A parallel gripper has two toothed racks sliding in open tracks. We need the lid that keeps them in and ends their travel. 40 a year; dry laboratory air, constant sliding.

From the gripper's centre, in mm: the body under the lid is 123.4 x 67.4 with M3 threads at (±50, ±27). One rack lies from y = 8 to 19. Its upright lug, 17 long and from y = 10.5 to 19, stands at x = 40.5 to 57.5 when open and travels 40 toward the middle. The other rack is the same, turned 180°. Fingers begin 3.5 above the body. A cover stands round body and lid, 124 x 68 inside with corners of 4 radius.

At full grip each finger tips its rack, so that the rack's tail lifts against the lid with 190 N. With the jaws open the tail ends at x = -12. The motor can drive a jaw into its stop with 280 N, as the jaw that arrives first takes its whole force.

The lid has 3.5 mm of height, so I use 3.04 mm plate, which leaves about 0.5 mm under the fingers. It is 6061-T6, laser-cut and left bare. The racks rub on it, so its wear must be tested.

Each lug gets a slot 57 mm long, its own 17 mm plus the 40 mm stroke, so the slot's ends are the stops and no other part is needed. Across, the slot is 9.3 mm for a lug of 8.5 mm. The rack's tail stays under solid plate over the whole stroke.

The worst case is fully open, with the tails near mid-span. Between screws 100 mm apart each half bends with 190 x 38 = 7.2 Nm; beside a slot 58 mm of width remain, which gives about 81 MPa. Strength is ample, but counted as a free beam the plate bows by up to 0.8 mm there, so grip near full opening must be tested.

Four countersunk M3 screws keep the top flush for the fingers.

The model, in OpenSCAD:

```openscad
// Face plate.

$fn = 96;
eps = 0.01;

GAUGE_11 = 3.04;
CLEARANCE_M3 = 3.4;
GRIPPER = [130, 74, 73];
GRIPPER_WALL = 3;
JAW_STROKE = 40;
JAW_X = 49;
JAW_LUG = [17, 10.5];
JAW_BACK = 19;

GUIDE = [GRIPPER[0] / 2 - GRIPPER_WALL - 0.3, GRIPPER[1] / 2 - GRIPPER_WALL - 0.3];
GUIDE_SCREWS = [for (x = [-50, 50], y = [-27, 27]) [x, y]];
JAW_END = JAW_X + JAW_LUG[0] / 2;

// A countersunk through hole, going down from its mouth at the origin.
module sunk(size, d, depth) {
    sink = 2.24 * size;
    translate([0, 0, -depth - eps])
        cylinder(d = d, h = depth + 2 * eps);
    translate([0, 0, -(sink - d) / 2])
        cylinder(r1 = d / 2, r2 = sink / 2 + eps, h = (sink - d) / 2 + eps);
}

module oblong(x0, x1, y0, y1, radius = 0) {
    translate([x0 + radius, y0 + radius])
        offset(r = radius)
            square([x1 - x0 - 2 * radius, y1 - y0 - 2 * radius]);
}

module guide_outline() {
    oblong(-GUIDE[0], GUIDE[0], -GUIDE[1], GUIDE[1], 4);
}

// It keeps the racks in their tracks; the ends of its slots stop the jaws.
module face_plate() {
    difference() {
        linear_extrude(GAUGE_11)
            guide_outline();

        for (a = [0, 180])
            rotate([0, 0, a])
                translate([0, 0, -eps])
                    linear_extrude(GAUGE_11 + 2 * eps)
                        oblong(JAW_END - JAW_LUG[0] - JAW_STROKE, JAW_END,
                               JAW_LUG[1] - 0.4, JAW_BACK + 0.4);

        for (p = GUIDE_SCREWS)
            translate([p[0], p[1], GAUGE_11])
                sunk(3, CLEARANCE_M3, GAUGE_11);
    }
}

face_plate();
```
